This is the high-pressure cylinder of a hand pump on a hydraulic jack. It screws into an M20 x 1.5 hole in an iron base and seals on a copper washer, 14 x 18 mm, whose top face is the datum; the base reaches 15.5 mm above it. An 8.95 mm chromed plunger with an O-ring works inside, its lower end moving between 2 and 20.4 mm above the datum. The oil reaches 55.5 MPa. The pump lever swings on a pin that comes down to 56.5 mm above the datum. Its lower edge, 9 mm under the pin, has to come to rest on the barrel's rim when tilted 12°. A spanner tightens the barrel. Outdoor use, 50,000 a year.

Everything stays within the M20 thread, so the barrel is turned from 20 mm C45 bar with little waste. Above the thread it is 18.5 mm across, and the top 14 mm has a hexagon of 17 mm across flats.

The bore is reamed to 9 mm, with a tapered mouth so that the O-ring enters uncut. With the plunger fully raised, about 22.6 mm of it is still guided, 2.5 times its diameter. Where the oil presses, the thread root of about 18.2 mm is among the thinnest places, and the hoop stress there is only about 92 MPa.

The height follows from the lever: 9 / cos 12° + 8.5 x tan 12° = 11 mm below the pin, so the rim stands at 45.5 mm. The foot is reduced to 18 mm to pass the thread, and its flat end clamps the washer.

The model, in OpenSCAD:

```openscad
// Pump barrel.

$fn = 96;

BARREL_D = 18.5;
BARREL_THREAD_D = 20;
BARREL_THREAD_L = 21;
BARREL_L = 45.5;
BARREL_AF = 17;
BARREL_HEX_L = 14;
PUMP_BORE = 9;
BARREL_OUTSIDE = [
    [8.7, 0],
    [9, 0.3],
    [9, 3],
    [BARREL_THREAD_D / 2, 4],
    [BARREL_THREAD_D / 2, BARREL_THREAD_L - 0.5],
    [BARREL_D / 2, BARREL_THREAD_L],
    [BARREL_D / 2, BARREL_L - 1],
    [BARREL_AF / 2, BARREL_L]
];
BARREL_INSIDE = [
    [PUMP_BORE / 2, 0],
    [PUMP_BORE / 2, BARREL_L - 1.5],
    [PUMP_BORE / 2 + 0.5, BARREL_L]
];

eps = 0.01;

module barrel() {
    rotate_extrude()
        polygon(concat(
            BARREL_OUTSIDE,
            [for (i = [len(BARREL_INSIDE) - 1 : -1 : 0]) BARREL_INSIDE[i]]
        ));
}

module around_hex() {
    translate([0, 0, BARREL_L - BARREL_HEX_L])
        linear_extrude(BARREL_HEX_L + eps)
            difference() {
                circle(r = BARREL_D);
                circle(d = BARREL_AF / cos(30), $fn = 6);
            }
}

difference() {
    barrel();
    around_hex();
}
```
